An underwater vehicle looks ahead through a stereo camera, which needs a dry box for 10 m of water (0.1 MPa). Take the middle of the box's back as the origin, z towards the view.

The camera board is 84 × 20 × 1.6 mm, with fixing holes at x = ±38. Its lenses stand 12 mm above the board's back face, and a plug socket stands 4 mm behind it. A clear flat window, cut to suit the box, closes the front. The cable enters from behind at (-20, 5) through an M10 gland with 10 mm of thread and a nut 16 mm across flats; its thin cores need slack, so that the plug goes in before the board is seated.

Behind the box is a flat bracket with 4.5 mm holes at (51, 14), (51, -10) and (-34, -24). A careless hand may push the box down with 150 N. One is made each year.

The box needs a flat sealing face, clean threads and no pores, so it is milled from solid acetal, which doesn't corrode. Pockets, groove and front threads come from one side in one set-up, and the back from a second.

The depth is 30 mm. The board rests on ledges at z = 17, so its lenses end 1 mm behind the window. Between the ledges a well, 66 × 34 mm, goes down to z = 4. It takes the gland's nut and the slack cores, and leaves 7 mm between the gland's thread and the board. The 4 mm floor sees about 0.5 × 0.1 × (34/4)² = 3.6 MPa.

Round the pocket runs a groove 1.9 mm deep for 2.5 mm cord, a squeeze of 24 per cent. Six M3 threads stand outside it. They and the groove bring the outline to 116 × 62 mm. The bracket's three M4 threads are blind, 13 mm deep and clear of the pocket, so no screw opens a path for water.

CAD program (OpenSCAD, mm):

```openscad
// Camera housing.

$fn = 96;

CLEAR_10 = 10.2;  // clearance hole
SIDES = [-1, 1];
BOX_L = 116;
BOX_W = 62;
BOX_H = 30;
BOX_R = 6;
BOX_FLOOR = 4;
POCKET_L = 88;
POCKET_W = 34;
POCKET_R = 6;
WELL_L = 66;
LEDGE_Z = 17;
GLAND_L = 96;
GLAND_W = 42;
GLAND_R = 10;
GLAND_GROOVE = 3.2;
GLAND_DEPTH = 1.9;
WINDOW_HOLES = [for (x = [-50, 0, 50], s = SIDES) [x, s * 26.5]];
WINDOW_TAP = 9;
STEREO_PITCH = 76;
STEREO_TAP = 8;
BOX_PORT_AT = [-20, 5];
BOX_HOLES = [[51, 14], [51, -10], [-34, -24]];
BOX_TAP = 13;
eps = 0.01;

module rounded_rectangle(length, width, r) {
    offset(r = r)
        square([length - 2 * r, width - 2 * r], center = true);
}

module gland() {
    difference() {
        rounded_rectangle(GLAND_L + GLAND_GROOVE, GLAND_W + GLAND_GROOVE, GLAND_R + GLAND_GROOVE / 2);
        rounded_rectangle(GLAND_L - GLAND_GROOVE, GLAND_W - GLAND_GROOVE, GLAND_R - GLAND_GROOVE / 2);
    }
}

// Blind hole going down from the origin
module tap_down(d, depth) {
    translate([0, 0, -depth])
        cylinder(d = d, h = depth + eps);
}

difference() {
    linear_extrude(BOX_H)
        rounded_rectangle(BOX_L, BOX_W, BOX_R);

    for (p = [[POCKET_L, LEDGE_Z], [WELL_L, BOX_FLOOR]])
        translate([0, 0, p[1]])
            linear_extrude(BOX_H)
                rounded_rectangle(p[0], POCKET_W, POCKET_R);

    translate([0, 0, BOX_H - GLAND_DEPTH])
        linear_extrude(GLAND_DEPTH + eps)
            gland();

    for (p = WINDOW_HOLES)
        translate([p[0], p[1], BOX_H])
            tap_down(3, WINDOW_TAP);  // M3

    for (s = SIDES)
        translate([s * STEREO_PITCH / 2, 0, LEDGE_Z])
            tap_down(3, STEREO_TAP);  // M3

    for (p = BOX_HOLES)
        translate([p[0], p[1], -eps])
            cylinder(d = 4, h = BOX_TAP + eps);  // M4

    translate([BOX_PORT_AT[0], BOX_PORT_AT[1], -eps])
        cylinder(d = CLEAR_10, h = BOX_FLOOR + 2 * eps);  // M10 penetrator, with its nut in the well
}
```
